A robot's table stand is made of two steel plates, each 10 mm thick, that meet with a 1 mm gap along a straight seam. We need the piece that ties them together from below, one on each side of the centre.

- Datum: the stand's centre, with x along the seam.
- Each plate has four through threads M4, at x = 100, 150, 200 and 250, 18 mm from the seam's middle line.
- The plates stand 8 mm above the table, and screw heads 4 mm high must fit in that space too.
- Rubber feet, 30 mm across, sit at x = 265, 71 mm either side of the seam.
- A sudden stop of the robot lifts one plate and presses the other down, with up to 700 N each. Six screws hold each plate to the table.
- Indoor workshop, with some splashes.
- 6,000 a year.

The piece has to stop one plate rising past the other, in a gap of 8 mm that it shares with the screw heads. A flat strip does that. At 3 mm thick, with 4 mm heads, it leaves 1 mm above the table.

Even if all of the 700 N crossed the seam, the two strips would share it, 350 N each. These act over 18 mm from the seam to each row of screws, which makes 6.3 N m. Across the strip's length less its four holes, that is about 26 MPa. If only the last 50 mm carried it, it would still be under 95 MPa, and stainless 304 yields at about 200.

It is 180 × 60 mm, so every hole has at least 12 mm from its centre to the edge, and it stays well clear of the feet. Stainless 304 needs no coating against splashes. A laser cuts outline and holes in one go, with no tool to pay for. The holes are 4.5 mm, which lets the plates settle before the screws are tightened, and the corners have a 5 mm radius.

The part in CadQuery (millimetres):

```python
"""Seam strip."""

import cadquery as cq

CLEAR = {2: 2.2, 2.5: 2.7, 3: 3.4, 4: 4.5, 6: 6.6, 8: 8.5}
SEAM_SCREWS = [(x, y) for x in (100, 150, 200, 250) for y in (18, -18)]
STRIP_X, STRIP_L, STRIP_W, STRIP_T = 175, 180, 60, 3  # the strip that these screws hold under the plates

strip = (
    cq.Workplane("XY")
    .center(STRIP_X, 0)
    .rect(STRIP_L, STRIP_W)
    .extrude(STRIP_T)
    .edges("|Z")
    .fillet(5)
)
screw_holes = cq.Workplane("XY").pushPoints(SEAM_SCREWS).circle(CLEAR[4] / 2).extrude(STRIP_T)

result = strip.cut(screw_holes)
```
